Please design the underside skin of a drone's centre wing: 1,690 mm span, 305 mm chord, flat from 49 mm aft, curving up at the front to meet the upper skin 9.3 mm above the flat. Ribs, spar and foam are bonded inside. Air load is about 0.6 kPa; it lives outdoors. 100 a year.

What passes through, in mm (out from the centreline, aft of the leading edge), on both sides where not zero:
- 12 mm bolt sleeves: (0, 60), (0, 248)
- 8 mm dowels: (32, 60)
- body cables with plugs, 84 × 110: (0, 150)
- boom mounts' 7 mm sleeves and 5.7 mm pilots: 765, 787 and 816 out, at 63.8 and 248.1
- boom cables, 24 × 56: (787, 150)
- boom plugs, 58 × 54: (715, 140)
- 2.2 mm fairing screws: (645, 66), (685, 66), (715, 176)

Port only: sensor plug, 16 mm, (260, 190); fairing screws (260, 215), (260, 262).

A large, thin, single-curved panel with a rolled front edge suits vacuum forming: one cheap pattern gives the nose curve, and a router then cuts the outline and openings. Polycarbonate is tough enough for knocks outdoors. The skin is nominally 0.8 mm. Its flat outer face is set back 0.08 mm to leave room for paint, which leaves 0.72 mm there. So thin a sheet relies on the bonded ribs and foam to keep its shape under 0.6 kPa.

Holes for sleeves and dowels are 0.5 mm over size. The metal parts then carry bolt preload and location, and the plastic is not squeezed or wedged. Fairing screws get 3.4 mm holes, since they bite into bosses behind the skin.

The cable openings have rounded corners, 8 mm in the middle and at the booms and 20 mm at the boom plugs, because polycarbonate cracks from sharp ones. The ends stop 0.1 mm short of the wing's ends.

The part in CadQuery (millimetres):

```python
"""Centre lower skin."""

import cadquery as cq

SIDES = (1, -1)
BOND, COAT = 0.1, 0.08  # glue line; primer and paint on the skins
CLEAR = {3: 3.4}  # clearance holes, ISO 273 medium
WING_FOIL = ((0, 0.028), (0, 0.004), (0.06, 0), (0.16, 0))  # flat-bottomed, 12% thick

JOINT_X = 845
CHORD, SKIN, LEVEL = 305, 0.8, 0.85  # LEVEL: height of the trailing edge's middle
DUCT = (190, 13)  # hole for the signal wires in the ribs: y, diameter
WING_BOLTS, WING_DOWEL_X, DOWEL_D = (60, 248), 32, 8
BOLT_SLEEVE = (12, 2.5)
WING_PORT = (0, 150, 84, 110)  # cable opening over the pod: x, y, width, length
HARDPOINT_Y = (63.8, 248.1)
BOOM_X = 787
BOOM_CABLE_Y = 150
BOOM_SLOT = (15, 56)
MOUNT_BOLTS = (-22, 29)
MOUNT_SLEEVE = (7, 0.9)
PROBE_X = 260
BLISTER_X = 715
BLISTER_Y = 128
BLISTER_PORT = (BLISTER_X, 140, 58, 54)
BLISTER_SCREWS, PROBE_SCREWS = ((-70, -62), (-30, -62), (0, 48)), ((0, 215), (0, 262))
FAIRING_SCREWS = [
    *((side * (BLISTER_X + x), BLISTER_Y + y) for side in SIDES for x, y in BLISTER_SCREWS),
    *((PROBE_X + x, y) for x, y in PROBE_SCREWS),
]
CUT = 20  # height of the cutters


def nose(depth, t):
    """The point (y, z) at t of the curved part, that deep under the surface."""
    points = [complex(u * CHORD, LEVEL + h * CHORD - (SKIN + BOND / 2) * (k > 0))
              for k, (u, h) in enumerate(WING_FOIL)]
    while len(points) > 2:
        points = [a + (b - a) * t for a, b in zip(points, points[1:])]
    way = points[1] - points[0]
    point = points[0] + way * t + 1j * depth * way / abs(way)
    return point.real, point.imag


def window(x, y, width, length, radius=8):
    return (
        cq.Workplane("XY", origin=(x, y, 0))
        .rect(width, length)
        .extrude(CUT)
        .edges("|Z")
        .fillet(radius)
    )


def circles(points, d):
    return cq.Workplane("XY").pushPoints(points).circle(d / 2).extrude(CUT)


# The section, forward along the outside and aft along the inside
outer = [nose(0, k / 16) for k in range(17)]
inner = [nose(SKIN, k / 16) for k in range(17)]
parameters = list(range(17))
skin = (
    cq.Workplane("YZ", origin=(-JOINT_X + BOND, 0, 0))
    .moveTo(CHORD, 0)
    .lineTo(*outer[-1])
    .spline(outer[::-1], parameters=parameters)
    .lineTo(*inner[0])
    .spline(inner, parameters=parameters)
    .lineTo(CHORD, SKIN)
    .close()
    .extrude(2 * (JOINT_X - BOND))
)

# Trimmed below the joint with the upper skin, and by the coat underneath
top = outer[0][1] - BOND
skin = skin.intersect(
    cq.Workplane("XY", origin=(0, 0, COAT)).rect(3 * JOINT_X, 3 * CHORD).extrude(top - COAT)
)

# What is routed out of the skin
skin = (
    skin.cut(circles([(0, y) for y in WING_BOLTS], BOLT_SLEEVE[0] + 0.5))
    .cut(window(*WING_PORT))
    .cut(circles([(PROBE_X, DUCT[0])], 16))
    .cut(circles(FAIRING_SCREWS, CLEAR[3]))
)
for side in SIDES:
    mounts = [(side * (BOOM_X + x), y) for x in (0, *MOUNT_BOLTS) for y in HARDPOINT_Y]
    skin = (
        skin.cut(window(side * BLISTER_PORT[0], *BLISTER_PORT[1:], 20))
        .cut(window(side * BOOM_X, BOOM_CABLE_Y, 26, BOOM_SLOT[1]))
        .cut(circles([(side * WING_DOWEL_X, WING_BOLTS[0])], DOWEL_D + 0.5))
        .cut(circles(mounts, MOUNT_SLEEVE[0] + 0.5))
    )

result = skin
```
